- Passes the drive from a hollow centre gear to a crankshaft, which must turn 1.733 times as fast as the centre gear, both seen from the carrier.
- Centre gear: 78 teeth, module 1.75, 20°, shift 2.6, tips 147.6 mm, roots 140.7 mm; centres 112.5 mm apart. Its 140 mm journal is pushed in endwise past this gear.
- Crankshaft spline: 15 teeth, module 1.5, 20°, shift 0.5, 24 mm over the tips, 11 mm long above its circlip groove.
- Heights from the lower face of the teeth: circlip below at -5 mm; washer, 26 mm across, on the gear at 6 mm, with a circlip on it.
- A fixed plate lies 1 mm below the teeth, with a 45 mm hole round the shaft.
- Three gears share the drive, and each must time its crank alike in any position.
- About 23 N m each at rated torque, 76 N m in an emergency stop; in grease.
- 1,800 a year.

78 / 1.733 gives 45 teeth. That is three for each spline tooth, so the gear times its crank alike whichever way it goes on.

The centre distance calls for a profile shift, 0.6 here, and for shortened tips. At 82.9 mm across, the gear lets the 140 mm journal pass with 1 mm to spare and clears the centre gear's roots by 0.7 mm.

The teeth are 10 mm wide. In an emergency stop the tooth force is 76 / 0.0394 = 1,930 N, or 1,930 / (10 × 1.75) = 110 MPa before the form factor, which is light for case-hardened teeth. A 34 mm hub reaches 5 mm down into the plate's hole and lengthens the spline to 11 mm. A dish 4 mm deep in the top sinks the washer.

It is 16MnCr5, turned, broached, hobbed and carburised. The flanks are ground on a splined arbor, so the teeth run true to the hardened spline. Four 6 mm holes lie on a 50 mm circle.

The model, in CadQuery:

```python
"""Planet gear."""

import math
import cadquery as cq

CARRIER_ANGLE = -88
LEAD_IN = 1
EDGE = 0.5
PINS = 60
LOBES = PINS - 1
LOBE_PHASE = 360 / LOBES / 4  # a small turn of the crankshafts as assembled, in degrees
CRANK_R = 112.5
MODULE, PLANET_TEETH, PRESSURE_ANGLE, SHIFT, BACKLASH = 1.75, 45, 20, 0.6, 0.04
CENTRE_TEETH, CENTRE_SHIFT = 78, 2.6
TIP_SHORTENING = SHIFT + CENTRE_SHIFT - (CRANK_R / MODULE - (PLANET_TEETH + CENTRE_TEETH) / 2)
PLANET_D = MODULE * (PLANET_TEETH + 2 + 2 * (SHIFT - TIP_SHORTENING))
PLANET_W = 10
PLANET_ANGLE = 54
DISH_D, DISH_FLOOR_D, DISH_DEPTH = 40, 27, 4
HUB_D, HUB_L, HUB_FILLET = 34, 5, 1
PLANET_HOLES, PLANET_HOLE_D, PLANET_CIRCLE_D = 4, 6, 50
SPLINE_MODULE, SPLINE_TEETH, SPLINE_SHIFT, SPLINE_PLAY = 1.5, PLANET_TEETH // 3, 0.5, 0.01
SPLINE_BORE = 21.5
SPLINE_ROOT_D = 24.4
THROW_ANGLE = CARRIER_ANGLE + LOBE_PHASE  # where the crankshaft's lower throw points in the assembly
SPLINE_PHASE = 180 / SPLINE_TEETH  # a gap of the spline lies over the lower throw
SPLINE_ANGLE = THROW_ANGLE + SPLINE_PHASE - PLANET_ANGLE  # timing of the spline to the teeth, the same in all three planets


def polar(radius, angle):
    return radius * math.cos(math.radians(angle)), radius * math.sin(math.radians(angle))


PLANET_POINTS = [polar(PLANET_CIRCLE_D / 2, k * 360 / PLANET_HOLES) for k in range(PLANET_HOLES)]


def turned(*corners):
    """A round piece, from the corners (diameter, z) of its half section."""
    points = [(diameter / 2, z) for diameter, z in corners]
    return cq.Workplane("XZ").polyline(points).close().revolve(360, (0, 0, 0), (0, 1, 0))


def corner_break(diameter, z, size=EDGE):
    """What a chamfer takes off the top of a toothed rim."""
    return turned((diameter - 2 * size, z), (diameter + 2 * size, z - 2 * size), (diameter + 2 * size, z))


def flank(module, teeth, shift, backlash, low, high, steps=4):
    """Points (radius, angle from the middle of the tooth) up an involute flank."""
    pitch_r = module * teeth / 2
    base_r = pitch_r * math.cos(math.radians(PRESSURE_ANGLE))

    def involute(radius):
        angle = math.acos(min(base_r / radius, 1))
        return math.tan(angle) - angle

    thickness = module * (math.pi / 2 + 2 * shift * math.tan(math.radians(PRESSURE_ANGLE))) - backlash
    half = thickness / (2 * pitch_r) + involute(pitch_r)
    radii = [low + (high - low) * k / steps for k in range(steps + 1)]
    return [(r, math.degrees(half - involute(r))) for r in radii]


def toothed_outline(module, teeth, shift, backlash, root_d, tip_d):
    """An involute gear or spline with a tooth on +X."""
    side = flank(module, teeth, shift, backlash, root_d / 2, tip_d / 2)
    pitch = 360 / teeth
    outline = cq.Workplane("XY").moveTo(*polar(root_d / 2, -side[0][1]))
    for k in range(teeth):
        rising = [polar(r, k * pitch - a) for r, a in side]
        falling = [polar(r, k * pitch + a) for r, a in reversed(side)]
        outline = (
            outline.spline(rising[1:], includeCurrent=True)
            .threePointArc(polar(tip_d / 2, k * pitch), falling[0])
            .spline(falling[1:], includeCurrent=True)
            .threePointArc(polar(root_d / 2, (k + 0.5) * pitch), polar(root_d / 2, (k + 1) * pitch - side[0][1]))
        )
    return outline.close()


def hobbed_outline(module, teeth, shift, backlash, tip_d):
    return toothed_outline(module, teeth, shift, backlash, module * (teeth - 2.5 + 2 * shift), tip_d)


planet = (
    hobbed_outline(MODULE, PLANET_TEETH, SHIFT, BACKLASH, PLANET_D)
    .extrude(PLANET_W)
    .cut(corner_break(PLANET_D, PLANET_W))
    .union(cq.Workplane("XY").circle(HUB_D / 2).extrude(-HUB_L))
)
# the corner between hub and gear is a circle centred on the origin
planet = planet.edges(cq.selectors.NearestToPointSelector((0, 0, 0))).fillet(HUB_FILLET)

lead_in = turned(
    (0, -HUB_L),
    (SPLINE_BORE + 2 * LEAD_IN, -HUB_L),
    (SPLINE_BORE - 2 * LEAD_IN, -HUB_L + 2 * LEAD_IN),
    (0, -HUB_L + 2 * LEAD_IN),
)
dish = turned(
    (0, PLANET_W - DISH_DEPTH),
    (DISH_FLOOR_D, PLANET_W - DISH_DEPTH),
    (DISH_D, PLANET_W),
    (0, PLANET_W),
)
spline = (
    toothed_outline(SPLINE_MODULE, SPLINE_TEETH, SPLINE_SHIFT, -SPLINE_PLAY, SPLINE_BORE, SPLINE_ROOT_D)
    .extrude(HUB_L + PLANET_W)
    .rotate((0, 0, 0), (0, 0, 1), SPLINE_ANGLE)
    .translate((0, 0, -HUB_L))
)
planet = planet.cut(lead_in).cut(dish).cut(spline)

planet = (
    planet.copyWorkplane(cq.Workplane("XY", origin=(0, 0, PLANET_W)))
    .pushPoints(PLANET_POINTS)
    .hole(PLANET_HOLE_D, PLANET_W)
)

result = planet
```
